On top of a robot joint's plastic cap, a glowing ring shows the arm's state. The same ring hides the cap's screws, which service staff must reach without special tools. The screws' heads shut the holes in the floors of their wells.

Requirements, measured from the joint axis:

- It fills a groove in the cap from 46.5 to 55.5 mm radius, 2.2 mm deep. The inner edge is 3 mm higher than the outer, and the whole groove rises 0.16 mm per mm toward 0°.
- Nine lamps shine up through 4.5 mm holes in the groove's 2.3 mm floor, on a 51 mm radius, at every 30° except 60°, 180° and 300°. There the three screw wells lie.
- It must stay in place by itself, come out and go back many times, and keep out splashes to IP54.
- 1,800 are needed a year.

The ring must pass light, seal, hold without screws and survive being pulled out. Translucent silicone does all four; a rigid ring would need glue or clips. It is pressed in a mould.

The section follows the groove, with 0.1 mm of play at each side so that it drops in. It is sheared to the same slope of 0.16.

Nine studs under the ring plug into the lamp holes. Each is 5.1 mm across in a 4.5 mm hole, a squeeze of 12%, which seals the hole. At 4.2 mm long it passes the 2.3 mm floor and swells again below, and that holds the ring down. The stud also carries the lamp's light up into the ring. A 0.6 mm chamfer at its tip helps it in.

Between the studs the plain ring covers the screw wells but does not seal them: with 0.1 mm of play at each side and no squeeze, it lets water creep in. There the screw heads keep it out of the joint, so they must be tight before the ring goes back. At 15° the outer edge has a notch 6 mm wide, where a fingernail or blunt pick lifts it.

The part in build123d (millimetres):

```python
"""Large light ring."""

import math
from types import SimpleNamespace
from build123d import *

HEAD = {2: 3.8, 3: 5.5, 4: 7, 5: 8.5, 6: 10}
LARGE = SimpleNamespace(
    name="Large",
    r=60, mouth=16, branch_r=58.5, branch_z=80, branch_face=71, blend=(5.4, 10, 23), seam=33.5, seam_slope=0.44,
    ring=6, shoulder=54.5, light_out=(55.5, 61), light_in=(46.5, 64), crown=66.5, cap_slope=0.16,
    wall=4, link_wall=4.6, flange=8, pilot_r=30, bolt_r=40, coupling_screw=(5, 16), link_screw=(6, 20), dowel=(4, 16),
    socket_r=46, neck_r=54.5, spline_z=15, radial_screw=(5, 10), output_screw=(4, 20), output_screws=16, housing_screw=(4, 25), module_screw=(3, 30),
    gear_r=55, gear_bolt_r=51, spline_r=42.5, spline_bolt_r=38.5, spline=9, pitch_r=31.3, race=(34, 44), race_width=21, hat=3, hat_r=40,
    ledge=7, ledge_hole=4.9, module_pin=(6, 4), post_flats=6, spline_screw=(3, 10), notch_x=32,
    stator_r=42.5, air_gap_r=31.5, stator=30, end_turns=4, coils=18,
    shell_r=46, rear_wall=5, shaft_r=15, bearing_r=21, seal_r=20, brake_r=36, brake_bolt_r=32.5,
    end_r=13, tube_r=10.5, tube_end_r=9.5, tube_bearing_r=13.5, cable_r=7, lead=3, trunk=2.8,
)
SMALL = SimpleNamespace(
    name="Small",
    r=50, mouth=13, branch_r=48, branch_z=64, branch_face=63, blend=(3, 10, 16), seam=29, seam_slope=0.5,
    ring=4.5, shoulder=52, light_out=(40, 62.5), light_in=(32, 63.5), crown=64.5, cap_slope=0.11,
    wall=3.5, link_wall=4, flange=7, pilot_r=21, bolt_r=29, coupling_screw=(4, 12), link_screw=(4, 20), dowel=(3, 12),
    socket_r=36, neck_r=45, spline_z=11.5, radial_screw=(4, 10), output_screw=(3, 16), output_screws=8, housing_screw=(3, 25), module_screw=(3, 25),
    gear_r=40, gear_bolt_r=37, spline_r=30, spline_bolt_r=27, spline=6.5, pitch_r=21.9, race=(24, 31.5), race_width=16.5, hat=2.5, hat_r=29,
    ledge=6, ledge_hole=4, module_pin=(5, 3), post_flats=5.5, spline_screw=(2, 8), notch_x=26,
    stator_r=30, air_gap_r=19.5, stator=26, end_turns=4, coils=12,
    shell_r=33.5, rear_wall=6, shaft_r=12.5, bearing_r=18.5, seal_r=17.5, brake_r=29, brake_bolt_r=24.5,
    end_r=11, tube_r=9, tube_end_r=8.3, tube_bearing_r=11.5, cable_r=6, lead=1.8, trunk=2.2,
)
SLIDE_RING = 1
SOCKET_WALL = 2
PLATE = 3
SHELL_FLANGE = 4
BEARING = 7
SEAL = 4
SPRING = 1.2
BRAKE = 14
FLAT_PLAY = 0.07  # on each flat of a rotor shaft, in the wave generator and in the brake disc
CAM_RECESS = 1.2
CAM_GROOVE = (0.4, 0.7)
POST = 55
SPACER = 6
BOARD = 1.6
FLAT = 0.7
FLANGE_HUB = 7
TUBE_BEARING = 4
CODE_RING = (10.5, 17.5, 1.5)
CHIP = 0.9
READ_GAP = 0.4
BOARD_SHIM, RING_SHIM, RING_HUB = 0.5, 1, (4, 0.6)  # the shims that set the two reading gaps, at mid range; height and floor of the output ring's hub
LIGHT_RING = 2.2
STUD = (5.1, 4.2)
RIB_DEPTH = 4.4
RIB_PLAY = 0.4
PRY_NOTCH, PRY_ANGLE = (6, 1.5), 15
PLUG_Z = 2.5
NOTCH_SOCKETS = (16.5, 1, -11.7, -20.7)  # y of those along the notch: motor, onward power, onward bus, brake
SENSOR_NOTCH = (12, 9)
DOWEL_ANGLE = 15
POST_ANGLES = range(60, 360, 120)
LAMP_ANGLES = [a for a in range(0, 360, 30) if a not in POST_ANGLES]
for J in (LARGE, SMALL):  # the stack, from the output to the cap
    J.bore_r = J.r - J.wall
    J.band_top = J.mouth - SLIDE_RING
    J.radial_z, J.radial_seat = J.ring + HEAD[J.radial_screw[0]] / 2 + 0.1, J.socket_r + SOCKET_WALL
    J.radial_angles = [DOWEL_ANGLE + n * 360 / J.output_screws for n in range(J.output_screws) if n % 4]
    J.output_angles = [DOWEL_ANGLE + (n + 0.5) * 360 / J.output_screws for n in range(J.output_screws)]
    J.race_z = J.spline_z + J.spline
    J.hat_z = J.race_z + 1 + J.race_width
    J.plate_z, J.hat_pilot_r = J.hat_z + J.hat, J.race[1] + 2.5
    J.shell_z = J.plate_z + PLATE
    J.ledge_z = J.shell_z + SHELL_FLANGE
    J.ledge_top = J.ledge_z + J.ledge
    J.stator_z = J.shell_z + 1
    J.core = (J.stator_z + J.end_turns, J.stator_z + J.stator - J.end_turns)
    J.rear_z = J.stator_z + J.stator + 1
    J.brake_z = J.rear_z + J.rear_wall
    J.brake_top = J.brake_z + BRAKE
    J.hub_r, J.hub_top = J.bearing_r + 2.5, J.rear_z + BEARING + SPRING + 1.5
    J.seal_z = J.shell_z - BEARING - 3 - SEAL
    J.shaft_bore_r, J.cam_seat_r, J.magnet_seat_r = J.tube_r + 1, J.shaft_r - 1, J.shaft_r + 1.5
    J.flat_r, J.flat_z = J.shaft_r - 0.5 - FLAT - FLAT_PLAY, J.hub_top + 0.5
    J.nose_z, J.inner_seal_r = J.spline_z - SEAL + 0.6, J.end_r + 4
    J.encoder_board_z = J.brake_top + BOARD_SHIM + SPACER
    J.motor_ring_z, J.output_ring_z = J.encoder_board_z - CHIP - READ_GAP - CODE_RING[2], J.encoder_board_z + BOARD + CHIP + READ_GAP
    J.tube_bearing_z = J.motor_ring_z - 0.3 - TUBE_BEARING
    J.encoder_hub_z, J.encoder_top = J.tube_bearing_z - 3.2, J.output_ring_z + RING_HUB[0]
    J.drive_board_z = J.ledge_top + POST
    J.light_board_z = J.drive_board_z + BOARD + SPACER
    J.tower_z = J.light_board_z + BOARD
    J.board_r = J.bore_r - 3
    J.link_flange, J.head_seat_r = J.flange + 2, J.bolt_r + HEAD[J.link_screw[0]] / 2 + 1
    J.cam_z, J.cam_top, J.cam_flat_r = J.spline_z + 0.7, J.race_z - 0.5, J.end_r + 0.25 - FLAT_PLAY
    J.cam_hub_z, J.cam_groove_r = J.cam_z + CAM_RECESS, J.cam_seat_r - CAM_GROOVE[0]
    J.step_r = J.stator_r - 1.5
    J.tube_seat_r, J.tube_z, J.tube_top = J.tube_r - 0.5, J.ring - FLANGE_HUB + 2, J.encoder_top - RING_HUB[1] - RING_SHIM
    J.rib_r = J.bore_r - RIB_PLAY - RIB_DEPTH
    J.sensor_r, J.sensor_notch_r = J.brake_bolt_r + 2, J.board_r - SENSOR_NOTCH[1]
    J.lamp_bore_r = J.gear_bolt_r - 6
    J.riser_r, J.plug_z = J.shell_r + 4 + J.lead * 5 / 3, J.drive_board_z + BOARD + PLUG_Z
    J.motor_socket, J.branch_power, J.branch_bus, J.brake_socket = [(J.notch_x - 1, y) for y in NOTCH_SOCKETS]


def polar(r, angle, z=0):
    return Vector(r * math.cos(math.radians(angle)), r * math.sin(math.radians(angle)), z)


def chamfered(corners):
    """A half section (r, z) in which each corner with a third number is broken by that much."""
    points = []
    for before, corner, after in zip(corners[-1:] + corners, corners, corners[1:] + corners[:1]):
        here = Vector(*corner[:2])
        if len(corner) == 2:
            points.append(corner)
        else:
            ends = [here + (Vector(*other[:2]) - here).normalized() * corner[2] for other in (before, after)]
            points += [(round(p.X, 3), round(p.Y, 3)) for p in ends]
    return points


def half_section(corners):
    with BuildSketch(Plane.XZ, mode=Mode.PRIVATE) as sketch:
        with BuildLine():
            Polyline(*dict.fromkeys(chamfered(corners)), close=True)
        make_face()
    return sketch.sketch


def sheared(solid, slope):
    """The solid with its top rising toward +x while its sides stay upright."""
    return solid.transform_geometry(Matrix([[1, 0, 0, 0], [0, 1, 0, 0], [slope, 0, 1, 0], [0, 0, 0, 1]]))


def light_groove(J):
    """The light ring's section: outer top, outer floor, inner floor, inner top; the walls lean for draft."""
    (r_out, z_out), (r_in, z_in), lean = J.light_out, J.light_in, 0.15
    return [(r_out, z_out), (r_out - lean, z_out - LIGHT_RING), (r_in + lean, z_in - LIGHT_RING), (r_in, z_in)]


def groove_floor(J, angle):
    """The height of the middle of the light ring's seat."""
    return J.branch_z + (J.light_out[1] + J.light_in[1]) / 2 - LIGHT_RING + J.cap_slope * polar(J.gear_bolt_r, angle).X


def light_ring_section(J):
    play = 0.1
    return [(r + side * play, z + J.branch_z + lift) for (r, z), side, lift in zip(light_groove(J), (-1, -1, 1, 1), (0, 0.05, 0.05, 0))]


def light_studs(J):
    """Each is squeezed by 12% in its window, which it seals, and swells again below it"""
    d, length = STUD
    stud = Solid.revolve(half_section([(0, -length), (d / 2, -length, 0.6), (d / 2, 0), (d / 2 - 0.8, 1.1), (0, 1.1)]).face(), 360, Axis.Z)
    return [Pos(polar(J.gear_bolt_r, a, groove_floor(J, a))) * stud for a in LAMP_ANGLES]


def pry_notch(J):
    """Lets a nail or a blunt pick under the ring's edge"""
    width, depth = PRY_NOTCH
    with BuildPart() as part:
        with BuildSketch(Plane.XY.offset(groove_floor(J, PRY_ANGLE) - 5)):
            with PolarLocations(J.light_out[0], 1, start_angle=PRY_ANGLE):
                RectangleRounded(2 * depth, width, 1)
        extrude(amount=12)
    return part.part


J = LARGE

with BuildPart() as part:
    add(sheared(Solid.revolve(half_section(light_ring_section(J)).face(), 360, Axis.Z), J.cap_slope))
    add(light_studs(J))
    add(pry_notch(J), mode=Mode.SUBTRACT)

result = part.part
```
